Each of a drone's two nacelles ends in a round opening at the front. This part closes it and carries an ice sensor that must look straight ahead.

Interfaces, from the nacelle's axis and the skin's front edge:
- The skin is 56 mm across outside at its front edge and widens backward by 12° a side. It is 0.9 mm thick, made in two half shells that meet at the sides.
- The sensor is a plain cylinder, 10 mm across and 6.4 mm long. It sits on the axis with its face 0.4 mm proud, and a 3 mm lead leaves from behind.

It meets rain, grit and an airflow of 35 m/s, and should continue the nacelle's round outline. The joint is permanent. 48 are needed a year.

The cap is a small round dome with a hollow back. Printing in resin gives its curve and the sensor's bore in one step, with a surface ready for paint. A mould would not pay for 48 a year.

Outside it starts at the skin's 56 mm and rounds off over 17 mm to a flat about 18 mm across, where the sensor looks out. The sensor sits in a 10.2 mm bore, 6 mm long, so it is held over all but the 0.4 mm that stands proud.

A spigot 5 mm long and 53.6 mm across enters the skin's bore, which is 54.2 mm at the front edge and 56.3 mm where the spigot ends. The gap all round so grows from 0.3 to 1.4 mm. It takes the adhesive, a thickened epoxy that fills such a gap, and the tolerance of the formed halves, and the ring holds both halves to one circle at the edge. The back is hollowed to a cone, which saves resin and leads the wire to the middle.

CAD program (OpenSCAD, mm):

```openscad
// Nacelle cap.

$fn = 96;

BOOM_WALL = 0.9;
BOOM_SEAM = -590;
NACELLE = [[BOOM_SEAM, 55], [-20, 55], [60, 51], [150, 41], [215, 28]];  // x and radius

// centre of the circle through three points
function arc_centre(a, b, c) =
    let (
        u = b - a,
        v = c - a,
        d = 2 * (u[0] * v[1] - u[1] * v[0])
    )
    a + [v[1] * (u * u) - u[1] * (v * v), u[0] * (v * v) - v[0] * (u * u)] / d;

// points of the arc from a through b to c
function three_point_arc(a, b, c, steps = 32) =
    let (
        m = arc_centre(a, b, c),
        radius = norm(a - m),
        start = atan2(a[1] - m[1], a[0] - m[0]),
        end = atan2(c[1] - m[1], c[0] - m[0])
    )
    [for (i = [0 : steps])
        let (t = start + (end - start) * i / steps)
        i == 0 ? a : i == steps ? c : m + radius * [cos(t), sin(t)]];

module nacelle_cap() {
    r = NACELLE[len(NACELLE) - 1][1];
    rotate_extrude()
        polygon(concat(
            [
                [5.1, 17],
                [5.1, 11],
                [22.5, -2],
                [22.5, -5],
                [r - BOOM_WALL - 0.3, -5],
                [r - BOOM_WALL - 0.3, 0]
            ],
            three_point_arc([r, 0], [21.5, 11.5], [9, 17])
        ));
}

nacelle_cap();
```
